A flash lamp sprays light widely, but the mirror it feeds uses only a narrow cone. Design the light tube between them. All distances run along the axis from the face of the lamp's support.

- The arc lies on the axis, in the plane of that face.
- The mirror's centre is 54 mm away. It is 25 mm across and stands at 45°, so it looks 17.7 mm wide.
- The useful cone is 25 mm wide at 180 mm. The arc may be off centre by 0.4 mm.
- The lamp's nose, 20 mm across, stands 6 mm out of the face.
- Two M3 x 16 cap screws, at ±16 mm, pass through this part and 8 mm of support into threads 6 mm deep. Their heads are 5.5 mm across.
- A fixed wall with a 9 mm hole on the axis starts at 30.5 mm. End close to it without touching.
- Light must not escape sideways or reflect inside. 15 to 35 C; 1,000 a year.

The bore does the work. At the tip, 30 mm from the arc, the useful cone is 30 x 25/180 = 4.2 mm wide. A 7 mm bore clears it by 1.4 mm all round, more than the arc's 0.4 mm error. From a centred arc, light through that bore spreads to 7 x 54/30 = 12.6 mm at the mirror, inside its 17.7 mm, so none of this direct light passes the mirror's edge.

A smooth bore would reflect, though. Light enters it at up to 24° to the axis, and only what lies within 7° gets through without touching the wall. The rest would strike a smooth wall at a glancing angle, where even black anodising shines. A ray at 18°, reflected once, would arrive 10.5 mm off the axis at the mirror's distance, past the mirror's half-width of 8.8 mm. So the wall is cut into 22 V-grooves of 90°, 1 mm apart and 0.5 mm deep, whose sharp crests keep the bore at 7 mm. The light meets the flanks that face the lamp, at 21 to 38° from square. There the anodising takes in most of it, and the rest is thrown across the bore, leaning 7 to 24° back towards the lamp, onto the black flanks opposite. An M8 x 1 tap would be quicker, but it leaves flats about 0.3 mm wide on the crests, so nearly a third of the wall would still shine.

All the main surfaces are round, so the part is turned from 6061 bar and anodised black all over. A pointed boring tool cuts the grooves from the tip, and their crests are left sharp. The tip stops 0.5 mm short of the fixed wall.

A recess 21 mm across and 8 mm deep swallows the nose with 2 mm to spare in depth. Outside, the body is 25 mm across there, which leaves 0.75 mm to the screw heads, then tapers to a 14 mm tube. The 40 mm flange is 3.5 mm thick, so the screws reach 4.5 mm into the lamp. Its two 3.4 mm holes are drilled in a jig.

The part in OpenSCAD (millimetres):

```openscad
// Lamp snout. Lets out only the light that the source mirror takes.
// The bore is grooved from end to end, so that no light glances along its wall.

$fn = 96;
eps = 0.01;

CLEAR = 3.4;  // M3 clearance hole
LAMP_SCREWS = [[-16, 0], [16, 0]];
SNOUT_FLANGE = 3.5;


module disc(d, z0, z1, points = [[0, 0]]) {
    for (p = points)
        translate([p[0], p[1], z0])
            cylinder(d = d, h = z1 - z0);
}


// A body of revolution about z from (diameter, z) corners.
module turned(profile) {
    rotate_extrude()
        polygon([for (c = profile) [c[0] / 2, c[1]]]);
}


module snout() {
    difference() {
        turned(concat(
            [[21, 0], [40, 0], [40, SNOUT_FLANGE], [25, SNOUT_FLANGE], [25, 10], [14, 16], [14, 30]],
            [for (k = [0 : 44]) [7 + k % 2, 30 - k / 2]],  // 22 V-grooves of 90 degrees; leave the crests sharp
            [[21, 8]]
        ));
        disc(CLEAR, -eps, SNOUT_FLANGE + eps, LAMP_SCREWS);
    }
}

snout();
```
